The only button of a window cleaning robot sits in its top face. This part frames the button, guides it and stops it from coming out. Heights are from the seat in the shell, up positive, on the button's axis.

- Shell: a round recess 15.4 mm across down to the seat at 0, then a 13.1 mm hole through 2.2 mm of wall. The shell's outer face is about 1.3 mm above the seat.
- Button: 10.1 mm across at its top, which stands at +1.9 when released, and 10.2 mm at −2.4. Below that it has a flange 12.6 mm across, whose upper face must stop at −2.4.
- The button moves 0.75 mm down. A spring pushes it up with 1 N.
- It must not jam with wet fingers or after years of use.
- The rim is touched, so no sharp edge.
- Yearly need: 100,000.

One small ABS moulding can be frame, guide and stop. A flange 14.5 mm across and 1.8 mm high rests on the seat and ends about 0.5 mm above the shell, just under the button's top. Its outer edge is rounded by 0.6 mm for the finger. The bore's upper edge is rounded too, by 0.3 mm: left square, it would be a sharp edge under the finger when the button sinks to 0.65 mm below the rim. The flange's underside gives the glue a ring from 13.1 to 14.5 mm across.

Below it, a 13 mm sleeve centres the part in the shell's hole and reaches down to −2.4. Its end face is the button's stop. After the 0.3 mm chamfer that leads it into the hole, this face is still nearly 0.9 mm wide, ample for 1 N.

The bore is 10.6 mm just under its rounded edge and widens by half a degree a side, to 10.7 mm at the bottom. The button tapers the same way, so the play stays at 0.5 mm across over the whole height. One core pin forms the bore up to the foot of the rounding, at +1.5, which leaves no parting line where the button slides: the button's own edge is rounded by 0.6 mm, so its side ends at +1.3.

The part in CadQuery (millimetres):

```python
"""Button surround."""

from math import radians, tan
import cadquery as cq

PIN_DRAFT = 0.5
BUTTON_D = 10.2
SURROUND_D = 14.5
SURROUND_H = 1.8
SLEEVE_D = 13
SLEEVE_L = 2.4


def peg(d, tip, root, draft=PIN_DRAFT):
    """A round boss or core pin on the Z axis: d across at its tip, growing toward its root."""
    length = abs(root - tip)
    return cq.Solid.makeCone(
        d / 2,
        d / 2 + length * tan(radians(draft)),
        length,
        cq.Vector(0, 0, tip),
        cq.Vector(0, 0, root - tip),
    )


ring = (
    cq.Workplane("XY")
    .circle(SURROUND_D / 2)
    .extrude(SURROUND_H)
    .union(cq.Workplane("XY").circle(SLEEVE_D / 2).extrude(-SLEEVE_L))
)
ring = ring.edges(">Z").fillet(0.6)
ring = ring.edges("<Z").chamfer(0.3)
ring = ring.cut(cq.Workplane(obj=peg(BUTTON_D + 0.4, SURROUND_H, -SLEEVE_L)))
# the bore's upper edge, which the finger presses on
ring = ring.faces(">Z").edges(cq.selectors.RadiusNthSelector(0)).fillet(0.3)

result = ring
```
